At the front of a boat's underwater battery pod, 160 mm in diameter, a cover must lead the water smoothly round the flat end cap and take the first touch of driftwood. The cap has four M5 threads, 12 deep, on a 140 mm circle, and a relief valve in its middle that stands out 28 mm and is 23 across; the cover stays flooded, must drain and vent when the boat is lifted, and comes off whenever the pod is opened. At 2 knots the water presses on it with no more than 11 N, and the yearly need is 100.

Water pressure is negligible, so toughness and shape decide. Polyethylene takes knocks and doesn't corrode, and a round form can be turned from bar, with no mould.

The outside is half an ellipse, 150 mm long on a base of 160. Inside, a tapering hollow of 124 mm at the base gives the valve ample room and removes about 1.2 litres of plastic. Three 8 mm holes flood and drain it: one at the top and one at the bottom near the base, and one in the tip.

The screws stand close to the rim, where the wall is thick. Their seats lie 49 mm from the base, in 15 mm scoops that break through the curved side, so a straight key reaches the heads. An M5 x 60 with a 1 mm washer then enters the cap by 10 mm.

The model, in build123d:

```python
"""Nose fairing."""

import math
from build123d import *

POD_D = 160
FAIRING_PCD = 140
NOSE_L = 150
TAIL_L = 190
FAIRING_SEAT = 49
FAIRING_SCOOP_D = 15
FAIRING_VENT_D = 8
FAIRING_VENT_Z = 10
NOSE_INSIDE = [(124, 0), (124, 24), (116, 76), (92, 106), (42, 130), (FAIRING_VENT_D, 130), (FAIRING_VENT_D, NOSE_L)]
UP = (Align.CENTER, Align.CENTER, Align.MIN)
CLEAR = {3: 3.4, 4: 4.5, 5: 5.5, 6: 6.6, 8: 9, 10: 11}


def polar(radius, degrees):
    return radius * math.cos(math.radians(degrees)), radius * math.sin(math.radians(degrees))


def ring(pcd, count, start=0, centre=(0, 0)):
    """Places evenly spaced on a pitch circle."""
    return [(centre[0] + x, centre[1] + y) for x, y in (polar(pcd / 2, start + 360 * k / count) for k in range(count))]


def on(z, places):
    return [Pos(x, y, z) for x, y in places]


def radial(diameter, z, count, start=0):
    """Places on a cylinder, their z pointing outward."""
    return [Rot(0, 0, start + 360 * k / count) * Pos(diameter / 2, 0, z) * Rot(0, 90, 0) for k in range(count)]


def half_section(outside, inside=None):
    """The sketch of a turned piece from its outlines."""
    inside = inside or [(0, outside[0][1]), (0, outside[-1][1])]
    while len(inside) > 2 and inside[0][0] == inside[1][0] == 0:
        outside, inside = [inside[0], *outside], inside[1:]
    while len(inside) > 2 and inside[-1][0] == inside[-2][0] == 0:
        outside, inside = [*outside, inside[-1]], inside[:-1]
    with BuildSketch(Plane.XZ) as sketch:
        Polygon(*[(d / 2, z) for d, z in outside + inside[::-1]], align=None)
    return sketch.sketch


def nose_side():
    return EllipticalCenterArc((0, 0), POD_D / 2, NOSE_L, arc_size=88)


side = nose_side()
inside = NOSE_INSIDE

with BuildPart() as shell:
    with BuildSketch(Plane.XZ):
        with BuildLine():
            add(side)
            Polyline(side @ 1, (0, (side @ 1).Y), (0, 0), side @ 0)
        make_face()
    revolve(axis=Axis.Z)
    revolve(half_section(inside), axis=Axis.Z, mode=Mode.SUBTRACT)
    with Locations(*on(FAIRING_SEAT, ring(FAIRING_PCD, 4, 45))):
        Hole(CLEAR[5] / 2)
        Cylinder(FAIRING_SCOOP_D / 2, TAIL_L, align=UP, mode=Mode.SUBTRACT)
    with Locations(*radial(0, FAIRING_VENT_Z, 1, 90)):
        Hole(FAIRING_VENT_D / 2)

result = shell.part
```
